Design the shaft that takes belt drive into an elbow reducer. Datum: the reducer's output face, distances counted toward the belt.
- 0 to 5 mm: bearing 8 × 16 × 5, pressed on. Nothing may pass the datum.
- 23.5 to 40.5: wave generator hub, 10 mm bore, 3 mm keyway, M3 set screw at 27.5. It is pulled both ways along the axis.
- 41 to 45: shaft seal 12 × 22 × 4, grease on its inner side.
- 45.4 to 51.4: bearing 10 × 22 × 6, pressed on.
- 56 to 66: pulley, 10 mm bore, 3 mm keyway, M3 set screw at 61; belt pull up to 90 N.
- Peak torque 1.5 N m, 4,200 rpm.
- 1,000 a year.

Everything is arranged round one collar. At 12 mm diameter, from 40.5 to 45.4, it is the seal's running surface, and its ends are the shoulders for the hub on one side and the larger bearing on the other. Hub and small bearing go on from the inner end, bearing and pulley from the outer, so nothing has to pass the collar.

Torque is no difficulty. Taking the 8.2 mm left beneath a keyseat as a round bar, 1.5 N m gives about 14 MPa. C45 is ample. The shaft is turned in a collet and milled for keys and flats. The collar is then induction-hardened to at least 45 HRC, because at 4,200 rpm the seal's lip rubs on it at 2.6 m/s and would wear a groove in soft C45. Last, the journals, the hub seats and the collar are ground.

Bearing journals are 0.005 mm over size for the pressed rings. The hub seats, from 5 to 40.5 and from 51.9 to 67, are 9.992 mm (g6). At 10.005 mm they would be up to 0.005 too big for a 10 mm H7 bore, which could bind there, and the larger bearing would have to be pressed across the whole pulley seat. Now it is pressed only on its own journal, and a 0.5 mm taper leads it on. Each hub has a 3 × 10 mm key for torque and a flat, 0.5 deep, under its set screw. The screw holds it along the axis, and its burr stays below the bore. The shaft starts 0.5 mm inside the datum and ends at 67.

The model, in CadQuery:

```python
"""J3 input shaft."""

import cadquery as cq

LEAD = 0.5  # lead-in chamfer
END_FLOAT = 0.6  # room for the wave washer behind a fast shaft's bearing
TIGHT = 0.005  # on journals that take a pressed ring, k5; each bearing's other ring slides
SNUG = 0.008  # off small journals on which a hub slides, g6
J3_GEAR = {"size": 20, "length": 38, "bore": 10}
HUB_SCREW = {25: 51.5, 20: 27.5, 14: 17.5}  # set screw of an open unit's wave generator
J3_BELT_WIDTH = 9  # HTD 3M
PULLEY_CHEEK = 1.5  # flange and side play
BEARINGS = {"688": {"bore": 8, "width": 5}, "6900": {"bore": 10, "width": 6}}
SHAFT_SEALS = {"J3 input seal": {"bore": 12}}
KEYS = {8: (2, 6), 10: (3, 10)}  # DIN 6885 width and length, by shaft
FLAT = 0.5  # on a shaft, under a set screw
ARM_FLOOR = 72
J3_OUTPUT = 26
J3_BELT = 87  # middle of the belt

SMALL = BEARINGS["688"]


def hub_span(gear):
    """From and to, behind the output face, of an open unit's wave generator hub."""
    size, length = gear["size"], gear["length"]
    return length - {25: 12.5, 20: 14.5, 14: 12.5}[size], length + {25: 9, 20: 2.5, 14: -0.5}[size]


JOURNAL = SMALL["bore"] + TIGHT
J3_SHAFT = J3_GEAR["bore"] - SNUG  # both hub seats
J3_PRESSED = J3_GEAR["bore"] + TIGHT  # under the larger bearing only
J3_COLLAR = SHAFT_SEALS["J3 input seal"]["bore"]
J3_JOURNAL = ARM_FLOOR - J3_OUTPUT - END_FLOAT
J3_JOURNAL_END = J3_JOURNAL + BEARINGS["6900"]["width"]
J3_SHAFT_END = J3_BELT + J3_BELT_WIDTH / 2 + PULLEY_CHEEK - J3_OUTPUT
J3_PULLEY_KEY = J3_BELT - J3_OUTPUT - 1
HUB_START, HUB_END = hub_span(J3_GEAR)
SHOULDER = 0.3  # chamfer on the shoulders

# half section (diameter, z)
J3_SHAFT_PROFILE = [
    (0, 0.5),
    (JOURNAL - 2 * LEAD, 0.5), (JOURNAL, 0.5 + LEAD),
    (JOURNAL, SMALL["width"]),
    (J3_SHAFT - 2 * SHOULDER, SMALL["width"]), (J3_SHAFT, SMALL["width"] + SHOULDER),
    (J3_SHAFT, HUB_END),
    (J3_COLLAR - 2 * SHOULDER, HUB_END), (J3_COLLAR, HUB_END + SHOULDER),
    (J3_COLLAR, J3_JOURNAL),
    (J3_PRESSED, J3_JOURNAL),
    (J3_PRESSED, J3_JOURNAL_END),
    (J3_SHAFT, J3_JOURNAL_END + LEAD),
    (J3_SHAFT, J3_SHAFT_END - LEAD), (J3_SHAFT - 2 * LEAD, J3_SHAFT_END),
    (0, J3_SHAFT_END),
]

shaft = (
    cq.Workplane("XZ")
    .polyline([(d / 2, z) for d, z in J3_SHAFT_PROFILE])
    .close()
    .revolve(360, (0, 0), (0, 1))
)

# keyseats for the hub and the pulley, on the +Y side
key_width, key_length = KEYS[J3_GEAR["bore"]]
keyseats = (
    cq.Workplane("XZ", origin=(0, J3_GEAR["bore"] / 2 - 0.6 * key_width, 0))
    .pushPoints([(0, (HUB_START + HUB_END) / 2), (0, J3_PULLEY_KEY)])
    .slot2D(key_length, key_width, 90)
    .extrude(-5)
)

# set screw flats for the hub and the pulley, on the +X side
flats = (
    cq.Workplane("YZ", origin=(J3_GEAR["bore"] / 2 - FLAT, 0, 0))
    .pushPoints([(0, HUB_SCREW[J3_GEAR["size"]]), (0, J3_BELT - J3_OUTPUT)])
    .rect(J3_GEAR["bore"], 5)
    .extrude(5)
)

result = shaft.cut(keyseats).cut(flats)
```
